This box closes in a motor's encoder and carries its two connectors; 5,000 a year. Datum: motor axis, front end z = 0.

- In front: a bell 57.2 square with a 49.9 spigot that reaches z = 1.0. The box centres on it and bears on its end, which sets a gasket's squeeze. Two M3 x 10 screws at ±(6, -20.3) hold and earth the box; the bell offers 5 mm of thread.
- Behind: a cover. Its four #4-40 screws run through to the bell on a 49 square.
- On top, side by side within 57.2: two receptacles with flanges 28.5 square, holes on a 23 square for #4-40 x 6.35 screws (4 mm left for thread), barrels 20.2 across. The barrels reach 6.9 below the seat; the solder cups, within 16 across, reach 9.5. The receptacles come wired, and their plugs, up to 19.8 across, must pass through the top wall.
- Inside: an encoder 35 across, lead loops to z = 28, and on the bell two lead plugs and an earth terminal, which reach 21 from the axis to the sides and upward.

The connector seat may lie up to 42 above the axis. Dust and drips outside.

The section is the same along nearly the whole length, so I extrude it in 6063-T6, saw it and mill the rest. A casting would need slides for the ports.

Length is 30 mm: the flanges need 28.5 and the lead loops 28. The opening is 47 square, with a boss in each corner for the cover screws. The top wall is 9.9 mm thick, so the solder cups end inside it and the flange screws get 5.1 mm of thread. That puts the connector seat 33.4 above the axis.

A seat 50.0 across and 1.0 deep centres the box, and its floor stops on the spigot. The two M3 screws use ribs that the extrusion brings along, milled back to bosses so that the encoder and its leads have room.

One compromise: the 20.6 mm ports, 28.6 apart, cut into the upper two cover-screw bores. Those screws must seal at both ends.

The part in build123d (millimetres):

```python
"""Feedback housing. The floor of its seat bears on the rear bell's platform, and so sets the squeeze of the gasket."""

import math
from build123d import *

SQUARE, CORNER_R = 57.2, 2.5
AXIS_Z = SQUARE / 2
M3_CLEAR = 3.4
UNC4 = 2.845
UNC4_CORE = 2.25
UNC4_CLEAR = 3.2
LEAD_IN = 0.3
PLATFORM_D = 49.9
PLATFORM_H = 1.5
HOUSING_L, HOUSING_H, HOUSING_EDGE = 30, 62, 0.5
SCREW_BOSS, SCREW_BOSS_R, SCREW_BOSS_L = (6, -20.3), 3.1, 5.7  # two screws hold and earth the housing when the cover is off
HOUSING_IN, HOUSING_BOSS_R, HOUSING_FILLET, PORT_D, PORT_DEPTH = 47, 4.4, 1.2, 20.6, 13.8
COVER_PITCH = 49
GASKET_SET = 0.5
FLANGE_PITCH = 23
RECEPTACLE_Y = SQUARE / 4
FLANGE_THREAD = 5.1
FLANGE_DRILL = 6.1
UP = (Align.CENTER, Align.CENTER, Align.MIN)


def tan(angle):
    return math.tan(math.radians(angle))


def polar(r, angle):
    return (r * math.cos(math.radians(angle)), r * math.sin(math.radians(angle)))


def turned(point, angle):
    c, s = polar(1, angle)
    return (point[0] * c - point[1] * s, point[0] * s + point[1] * c)


def corners(pitch):
    return [turned((pitch / 2, pitch / 2), 90 * k) for k in range(4)]


HOUSING_SCREWS = [turned(SCREW_BOSS, 180 * k) for k in range(2)]


def section(points, rounded=(), radius=0.0):
    """Half of a round piece's section, (r, z), ready to revolve about z."""
    with BuildSketch(Plane.XZ) as sketch:
        Polygon(*points, align=None)
        if rounded:
            fillet([sketch.vertices().sort_by_distance((*points[k], 0))[0] for k in rounded], radius)
    return sketch.sketch


def outline(points):
    """A face through (x, y) or (x, y, corner radius)."""
    with BuildSketch() as sketch:
        Polygon(*[p[:2] for p in points], align=None)
        for radius in {p[2] for p in points if len(p) > 2}:
            fillet([sketch.vertices().sort_by_distance((*p[:2], 0))[0] for p in points if p[2:] == (radius,)], radius)
    return sketch.sketch


def window_points(width, boss_r):
    """A square opening that leaves a boss round each cover screw."""
    half, inset = width / 2, COVER_PITCH / 2 - boss_r
    quarter = [(half, inset, HOUSING_FILLET), (inset, inset, 2), (inset, half, HOUSING_FILLET)]
    return [(*turned(p, 90 * k), p[2]) for k in range(4) for p in quarter]


def housing_window_points():
    """The housing's opening, with a rib for a screw on its lower and its upper wall."""
    left, right, root, top = SCREW_BOSS[0] - SCREW_BOSS_R, SCREW_BOSS[0] + SCREW_BOSS_R, -HOUSING_IN / 2, SCREW_BOSS[1] + SCREW_BOSS_R
    lower = [(left, root, HOUSING_FILLET), (left, top, 3), (right, top, 3), (right, root, HOUSING_FILLET)]
    points = window_points(HOUSING_IN, HOUSING_BOSS_R)
    return [*points[:3], *[(-x, -y, r) for x, y, r in lower], *points[3:9], *lower, *points[9:]]


def housing_points():
    half, top = SQUARE / 2, HOUSING_H - AXIS_Z
    return [(half, -half, CORNER_R), (half, top, HOUSING_EDGE), (-half, top, HOUSING_EDGE), (-half, -half, CORNER_R)]


def drilled(d, depth, thread=None, thread_depth=0):
    """What a drill leaves from z = 0 downward, tapped at its mouth if a thread is given."""
    mouth = [(thread / 2, 0), (thread / 2, -thread_depth), (d / 2, -thread_depth)] if thread else [(d / 2, 0)]
    with BuildPart() as hole:
        revolve(section([(0, 0), *mouth, (d / 2, -depth), (0, -depth - d / 2 * tan(20))]), Axis.Z)
    return hole.part


PORTS = [(y, HOUSING_L / 2) for y in (-RECEPTACLE_Y, RECEPTACLE_Y)]
FLANGE_HOLES = [(y + a, z + b) for y, z in PORTS for a, b in corners(FLANGE_PITCH)]
HOUSING_SEAT_D, HOUSING_SEAT = PLATFORM_D + 0.1, PLATFORM_H - GASKET_SET

top = HOUSING_H - AXIS_Z
with BuildPart() as housing:
    with BuildSketch():
        add(outline(housing_points()))
        add(outline(housing_window_points()), mode=Mode.SUBTRACT)
    extrude(amount=HOUSING_L)
    with BuildSketch(Plane.XY.offset(SCREW_BOSS_L)):  # the ribs are cut back to bosses
        add(outline(window_points(HOUSING_IN, HOUSING_BOSS_R)))
    extrude(amount=HOUSING_L, mode=Mode.SUBTRACT)
    with Locations(*HOUSING_SCREWS):
        Hole(M3_CLEAR / 2)
    with BuildSketch(Plane.YZ):  # the top's front and rear edges are broken
        Polygon((top, 0), (top, HOUSING_EDGE), (top - HOUSING_EDGE, 0), align=None)
        Polygon((top, HOUSING_L), (top - HOUSING_EDGE, HOUSING_L), (top, HOUSING_L - HOUSING_EDGE), align=None)
    extrude(amount=SQUARE, both=True, mode=Mode.SUBTRACT)
    with Locations(*corners(COVER_PITCH)):
        Hole(UNC4_CLEAR / 2)
    Cylinder(HOUSING_SEAT_D / 2, HOUSING_SEAT, align=UP, mode=Mode.SUBTRACT)
    with Locations(*[Plane((y, top, z), z_dir=(0, 1, 0)) for y, z in PORTS]):
        CounterSinkHole(PORT_D / 2, PORT_D / 2 + LEAD_IN, PORT_DEPTH, 90)
    with Locations(*[Plane((y, top, z), z_dir=(0, 1, 0)) for y, z in FLANGE_HOLES]):
        add(drilled(UNC4_CORE, FLANGE_DRILL, UNC4, FLANGE_THREAD), mode=Mode.SUBTRACT)

result = housing.part
```
